Between a drone's two ailerons, a rib must support the wing's skins and the middle of the ailerons' common hinge wire, 2 mm thick; 200 are needed a year. Measured from the hinge axis, the spar's web is 84 mm ahead, the trailing edge 52 mm behind, and the skins' inner faces 14 mm above and 12 mm below at the spar, closing to 7 mm each way at the hinge, though the skins stop 4.5 mm ahead of it and leave the rest open to the weather. A 2 mm cross web passes 13 mm ahead, it and the wire both skewed 4.2° to the rib, five thin leads cross 50 mm ahead, the ailerons' ends are 5.2 mm apart, and the wire can push with 75 N if both servos stall.

With 5.2 mm between the ailerons, a 3 mm plate leaves 1.1 mm to each. I cut it from plywood by laser and paint it, since its tail shows between the ailerons.

The outline follows the wing section from the spar to near the trailing edge, just inside the skins, with room for glue. The hinge hole is 2.25 mm. A 2 mm wire at 4.2° through 3 mm of wood needs 2.23 mm, which leaves only 0.02 mm. The laser's spread and the paint can take that up, so I clear the hole with a 2.3 mm drill after painting; the wire then passes without much play. At 75 N the wood bears 75 / (2 x 3) = 12.5 MPa.

Rib and web are half-lapped: the rib is slotted from the hinge's height upward, which leaves about 8 mm of wood below. The slot is 2.45 mm wide, again to allow for the skew. The web drops in from above and both stay continuous over half their height.

The leads pass through a slot of 30 x 9 mm, rounded at its ends, where the section is still deep.

CAD program (build123d, mm):

```python
"""Hinge rib B.

X runs aft and Z up. The hinge axis crosses the rib at x = 654.3, z = 212.4; the plate's middle lies at y = 0.
"""

import math
from functools import cache
from build123d import *

WING_Z = 210                        # chord plane
WING_FOIL = (0.15, 0.02)            # thickness and camber
EDGE = 0.6                          # half of a trailing edge
WING_SKIN = 0.95
PLY, THIN_PLY = 3, 2
BOND = 0.08                         # glue line
RELIEF = 1.0                        # more room for glue where a formed wall is steep
WING_ROOT, WING_END = (732, 362, 674), (2020, 584, 720)
SPAR_CHORD = 0.27
HINGE_RIB_Y = (1376, 1646, 1932)
HINGE_CHORD = 0.72
HINGE_D = 2
WEB_X = {"wing": -13, "tail": -9}


def between(a, b, at):
    """The row at any station on the straight line through two rows."""
    return [u + (v - u) * (at - a[0]) / (b[0] - a[0]) for u, v in zip(a[1:], b[1:])]


def foil(s, face, thickness, camber):
    """Height of a four-digit aerofoil off its chord, at the share s of it."""
    half = 5 * thickness * (0.2969 * s ** 0.5 - 0.126 * s - 0.3516 * s ** 2 + 0.2843 * s ** 3 - 0.1036 * s ** 4)
    return half + face * camber * 5.5 * s * (1 - s) * (1 - 0.6 * s)


def wing(s, y, face):
    """Surface of the right outer wing."""
    nose, end = between(WING_ROOT, WING_END, y)
    return Vector(nose + s * (end - nose), y, WING_Z + face * ((end - nose) * foil(s, face, *WING_FOIL) + EDGE * s * s))


def under(form, turn, y, face, depth, relief=0.0):
    """The point at a depth under a surface; turn runs from 0 at the nose to 1 at the trailing edge."""
    def at(t, station):
        t = min(max(t, 0), 1)
        return form(0.46 * (1 - math.cos(math.pi * t)) + 0.08 * t * t, station, face)

    normal = (at(turn + 0.001, y) - at(turn - 0.001, y)).cross(at(turn, y + 0.5) - at(turn, y - 0.5)).normalized() * face
    depth += relief * min(max(0.97 - abs(normal.Z), 0) * 4, 1)
    return at(turn, y) - Vector(normal.X, 0, normal.Z) * depth / (1 - normal.Y ** 2)


@cache
def contour(form, y, face, depth=0.0, rim=0.0, relief=0.0):
    """Points of one face of a section at a depth under the surface, as far as it stands rim off the seam."""
    if y < 0:
        return [Vector(p.X, y, p.Z) for p in contour(form, -y, face, depth, rim, relief)]
    seam, ends = form(0, y, face).Z, []
    for out in (0, 1):
        inside = 0.5
        for _ in range(20):
            mid = (out + inside) / 2
            out, inside = (out, mid) if face * (under(form, mid, y, face, depth, relief).Z - seam) > rim else (mid, inside)
        ends.append(out)
    return [under(form, ends[0] + (ends[1] - ends[0]) * k / 24, y, face, depth, relief) for k in range(25)]


def curve(points):
    return Edge.make_spline(points, parameters=list(range(len(points))))


def lines(*points):
    return [Edge.make_line(a, b) for a, b in zip(points, points[1:])]


def full_section(form, y, depth=0.0, relief=0.0):
    upper, lower = (contour(form, y, face, depth, 0.6 if depth > 0 else BOND, relief) for face in (1, -1))
    return Wire([curve(upper), *lines(upper[-1], lower[-1]), curve(lower[::-1]), *lines(lower[0], upper[0])])


def patch(xs, ys, radius=0.0):
    """A rectangle between two x and two y."""
    with BuildSketch() as outline:
        with Locations((sum(xs) / 2, sum(ys) / 2)):
            Rectangle(abs(xs[1] - xs[0]), abs(ys[1] - ys[0]))
        if radius:
            fillet(outline.vertices(), radius)
    return outline.sketch


def about(middle, size):
    return middle - size / 2, middle + size / 2


def camber(form, s, y):
    return (form(s, y, 1) + form(s, y, -1)) / 2


def rib_outline(form, y, wall):
    """The room between two skins at a station, with x and z as the sketch's axes."""
    return Face(Plane.XZ.offset(-y).to_local_coords(full_section(form, y, wall + BOND, RELIEF)))


def wire_way(y):
    """x, z and height of the slot by which the leads pass a rib of the outer wing."""
    middle = camber(wing, 0.5 if y < HINGE_RIB_Y[0] else 0.45, y)
    return middle.X, middle.Z, 14 if y < HINGE_RIB_Y[1] else 9


def wing_rib(y):
    """From the spar aft; at the ailerons it is half-lapped with the rear web and bears the hinge rod."""
    axis = camber(wing, HINGE_CHORD, y)
    with BuildPart() as rib:
        with BuildSketch(Plane.XZ):
            add(rib_outline(wing, y + PLY / 2, WING_SKIN))
            add(patch((camber(wing, SPAR_CHORD, y + PLY / 2).X, WING_END[2]), (150, 260)), mode=Mode.INTERSECT)
            with Locations(wire_way(y)[:2]):
                SlotOverall(30, wire_way(y)[2], mode=Mode.SUBTRACT)
            if y in HINGE_RIB_Y:
                add(patch(about(axis.X + WEB_X["wing"], THIN_PLY + 0.45), (axis.Z, 260)), mode=Mode.SUBTRACT)
                with Locations((axis.X, axis.Z)):
                    Circle(HINGE_D / 2 + 0.125, mode=Mode.SUBTRACT)
        extrude(amount=PLY / 2, both=True)
    return rib.part


@cache
def make_hinge_rib_b():
    return wing_rib(HINGE_RIB_Y[1])


result = make_hinge_rib_b()
```
